A thin output bearing in a robot joint must be held on its flange, whatever its exact width. Heights are from the bearing's rear face.
- Flange: male thread M34 × 0.5, from 0 to 1.6. Under it a relief of Ø33.2, from -1.1 to 0, lets the ring run down onto a narrower bearing.
- Bearing: inner ring 35 bore, Ø37.7 outside; its seal begins there, and the outer ring stands still.
- Gear teeth turn from 2.0 upward, and a fixed bore of Ø41.4 surrounds the space.
- Loads: 300 N along the axis, either way, and 8 N m of tilt, both through the bearing.
- It is tightened by hand tool from behind, with medium threadlocker on its thread, before the gears go in.
- It works in grease, indoors; 6,000 are needed a year.

A threaded ring follows the bearing's real width, which a circlip in a fixed groove would not. Loads are low: 300 N and the tilt together put at most about 16 MPa on the thread, even if only half of its 1.5 length carries. Mild steel will do, turned from bar and blackened. Face and thread are cut in one chucking, so the ring bears evenly all round.

It is 1.5 thick, which leaves 0.5 to the gear teeth. The outside is Ø38.4, for spanner notches with metal left under them. That is wider than the bearing's inner ring, so a 0.4 chamfer on the bearing's side brings the contact face down to Ø37.6, and it touches neither seal nor outer ring.

Four notches of Ø3, centred at radius 19.9, bite 0.8 into the rim for a pin spanner. They leave 1.4 of metal to the thread.

CAD program (CadQuery, mm):

```python
"""Lock ring.

Here z = 0 is the joint's output face; the bearing's rear face, from which the brief counts, is at z = 6.8. Z points to the rear.
"""

import cadquery as cq

SEAM = 0.15  # chamfer on the rim's rear edge
EDGE = 0.4  # chamfer on the rim's edge at the bearing: it keeps the ring off the seal
OUTPUT_BEARING = (35, 44, 5)
OUTPUT_BEARING_Z = 1.8
OUTPUT_BEARING_TOP = OUTPUT_BEARING_Z + OUTPUT_BEARING[2]
LOCK_THREAD = 34
LOCK_D, LOCK_T = 38.4, 1.5
LOCK_NOTCHES, LOCK_NOTCH_D, LOCK_NOTCH_R = 4, 3, 19.9  # for a pin spanner

ring = (
    cq.Workplane("XY", origin=(0, 0, OUTPUT_BEARING_TOP))
    .circle(LOCK_D / 2)
    .extrude(LOCK_T)
    .faces("<Z").edges().chamfer(EDGE)
    .faces(">Z").edges().chamfer(SEAM)
    .faces(">Z").workplane()
    .hole(LOCK_THREAD)
    .polarArray(LOCK_NOTCH_R, 45, 360, LOCK_NOTCHES)
    .hole(LOCK_NOTCH_D)
)

result = ring
```
